A centrifuge's lid is locked by a striker that hangs from it and drops into a sprung catch. Depths are measured down from the lid's shelf that carries the striker, sideways sizes from its centreline, lid shut.

- Shelf: opening 4.5 mm wide and 8.5 mm front to back; above it a recess 9.3 x 8.6 mm, 2.5 mm deep, closed by the lid's shell.
- Deck slot: 4.8 x 9.2 mm at 15 mm depth.
- Catch: a 2 mm thick hook, centred front to back, on a pivot 34 mm down on the centreline. Its lip comes from the right and ends 0.8 mm left of centre, underside at 19.5 mm, top at 16 mm. The top slopes at 45° over the last 2.8 mm. The falling striker must push it aside; a pull on the lid must draw it further in.
- Switch lever, 3.6 mm wide, centred 3.2 mm in front: hold it down at 23 mm.
- Pull: 150 N.
- Spills, water, 70% ethanol.
- 2,000 needed a year.

This small part has to push the hook aside, then hold 150 N on it. I make it a zinc die casting, nickel plated against spills and wiping, with one slide for the window.

A 9 mm wide head rests on the shelf and fills the recess's 2.5 mm depth, so the shell keeps it down. The stem tapers from 4.3 to 3.7 mm, which suits the die and the deck slot.

The tip narrows to 1.4 mm and lands on the hook's slope. A blunt 3.7 mm end would come within 0.15 mm of the hook's flat top. At 23 mm depth the tip also holds the switch lever.

The window is 3.8 mm wide for the 2 mm hook, and its floor lies 0.2 mm under the lip. The slide's 1.5° draft leaves the floor highest on the right, 1.9 mm beside the pivot, so a pull turns the hook further in. The overlap is 2.7 mm.

The bar below has a section modulus of about 4.3 mm³ and bends at 150 x 3.8/4/4.3 = 33 MPa, which zinc carries easily.

The model, in CadQuery:

```python
"""Striker. z points up and the shelf under its head lies at z = 188; x points right, -y to the front."""

import cadquery as cq

LID_WALL = 2.5
FLANGE_Z = 188
STRIKER_TIP_Z = 165
STRIKER_BAR_Z = 168.3
STRIKER_HEAD_W = 9


def rounded_rect(w, d, r):
    return cq.Sketch().rect(w, d).vertices().fillet(r)


def striker_window():
    """Its floor is highest on the hook's side of the pivot, so a pull on the lid draws the catch in."""
    return (
        cq.Workplane("ZY", origin=(2.5, 0, STRIKER_BAR_Z + 9 / 2))
        .placeSketch(rounded_rect(9, 3.8, 0.4))
        .extrude(30, taper=-1.5)
    )


sections = [
    rounded_rect(w, d, 0.5).moved(cq.Location((0, 0, z)))
    for z, w, d in ((STRIKER_TIP_Z, 1.4, 7), (STRIKER_TIP_Z + 1.8, 3.7, 7.7), (FLANGE_Z, 4.3, 8.3))
]
striker = cq.Workplane("XY").placeSketch(*sections).loft(ruled=True)

# the head
head = (
    cq.Workplane("XY", origin=(0, 0, FLANGE_Z))
    .placeSketch(rounded_rect(STRIKER_HEAD_W, 8.3, 1))
    .extrude(LID_WALL, taper=2)
)

result = striker.union(head).cut(striker_window())
```
